A robot's wheel has to be joined to the shaft of its gearmotor. Counting outward from the steel washer that the joint is drawn against, the shaft is 17 mm thick up to 38 mm and then M12 up to 59, with a 5 mm wide key from 3 to 35 mm that stands 2 mm proud. The wheel's steel disc is 4 mm thick and its inner face must lie at 46 mm; it has a 52 mm centre bore and three 9 mm holes on a 90 mm circle. An M12 lock nut, 18 mm across flats, on a 24 mm washer holds everything. The drive gives up to 52 N m, and the wheel carries up to 870 N. Mud and water reach it; 160 are needed a year.

The key decides whether aluminium will do. At 52 N m it pushes with 6.1 kN; over 27 mm of straight flank and 2 mm of height that is 113 MPa, well below the yield of 6061-T6. So the hub is turned from bar, the keyway broached and the holes tapped.

The bore is 40 mm long, 2 mm past the start of the thread, so the nut clamps the hub before it runs out of thread. A 28 mm counterbore sinks the washer and leaves room round the nut.

The barrel is 40 mm thick. The flange is 110 mm across and ends at 46 mm, which places the wheel. It is 12 mm thick, so the three M8 threads are one and a half diameters long. A 51.8 mm pilot stands 7 mm out and centres the disc, so the screws only clamp. Twelve small dimples ring the outer face.

The part in OpenSCAD (millimetres):

```openscad
// Hub. z points outward along the shaft; the washer's face, from which the brief counts, lies at z = 57.

$fn = 96;
eps = 0.01;

WHEEL_Y = 228;
RIM_T = 2;
BOLT_CIRCLE = 90;
PILOT_D = 52;
MOTOR_Y = 123;
SHAFT_STEP_Y = 54;
SHAFT_D = 17;
WASHER_T = 3;  // ISO 7089
HUB_Y = SHAFT_STEP_Y + WASHER_T;  // the outer face of the steel washer that the hub is drawn against
HUB_FACE_Y = WHEEL_Y - MOTOR_Y - RIM_T;
HUB_NUT_Y = 97;
HUB_D = 40;
HUB_FLANGE_D = 110;
HUB_FLANGE_T = 12;
HUB_PILOT_H = 7;
HUB_CBORE = 28;
HUB_DOTS = 42;
HUB_DIMPLE = 1.25;
lead = 0.5;

HUB_END_Y = HUB_FACE_Y + HUB_PILOT_H;
HUB_PILOT_D = PILOT_D - 0.2;
HUB_BACK_Y = HUB_FACE_Y - HUB_FLANGE_T;

// (radius, height) corners, with a lead-in on each outer edge
HUB_OUTLINE = [
    [HUB_D / 2 - lead, HUB_Y],
    [HUB_D / 2, HUB_Y + lead],
    [HUB_D / 2, HUB_BACK_Y],
    [HUB_FLANGE_D / 2 - lead, HUB_BACK_Y],
    [HUB_FLANGE_D / 2, HUB_BACK_Y + lead],
    [HUB_FLANGE_D / 2, HUB_FACE_Y - lead],
    [HUB_FLANGE_D / 2 - lead, HUB_FACE_Y],
    [HUB_PILOT_D / 2, HUB_FACE_Y],
    [HUB_PILOT_D / 2, HUB_END_Y - lead],
    [HUB_PILOT_D / 2 - lead, HUB_END_Y]
];
HUB_BORE = [
    [HUB_CBORE / 2 + lead, HUB_END_Y],
    [HUB_CBORE / 2, HUB_END_Y - lead],
    [HUB_CBORE / 2, HUB_NUT_Y],
    [SHAFT_D / 2, HUB_NUT_Y],
    [SHAFT_D / 2, HUB_Y + lead],
    [SHAFT_D / 2 + lead, HUB_Y]
];
HUB_KEY = [5, 3, 2.3];

module hub() {
    difference() {
        rotate_extrude($fn = 240)
            polygon(concat(HUB_OUTLINE, HUB_BORE));

        translate([0, -HUB_KEY[0] / 2, 0])
            cube([SHAFT_D / 2 + HUB_KEY[2], HUB_KEY[0], 2 * HUB_END_Y]);

        for (a = [0 : 120 : 240])
            rotate([0, 0, a])
                translate([BOLT_CIRCLE / 2, 0, 0])
                    cylinder(d = 8, h = HUB_END_Y);  // tapped M8

        // the ring of dimples round the nut
        for (a = [0 : 30 : 330])
            rotate([0, 0, a])
                translate([HUB_DOTS / 2, 0, HUB_END_Y - HUB_DIMPLE])
                    cylinder(r1 = 0, r2 = HUB_DIMPLE + eps, h = HUB_DIMPLE + eps);
    }
}

hub();
```
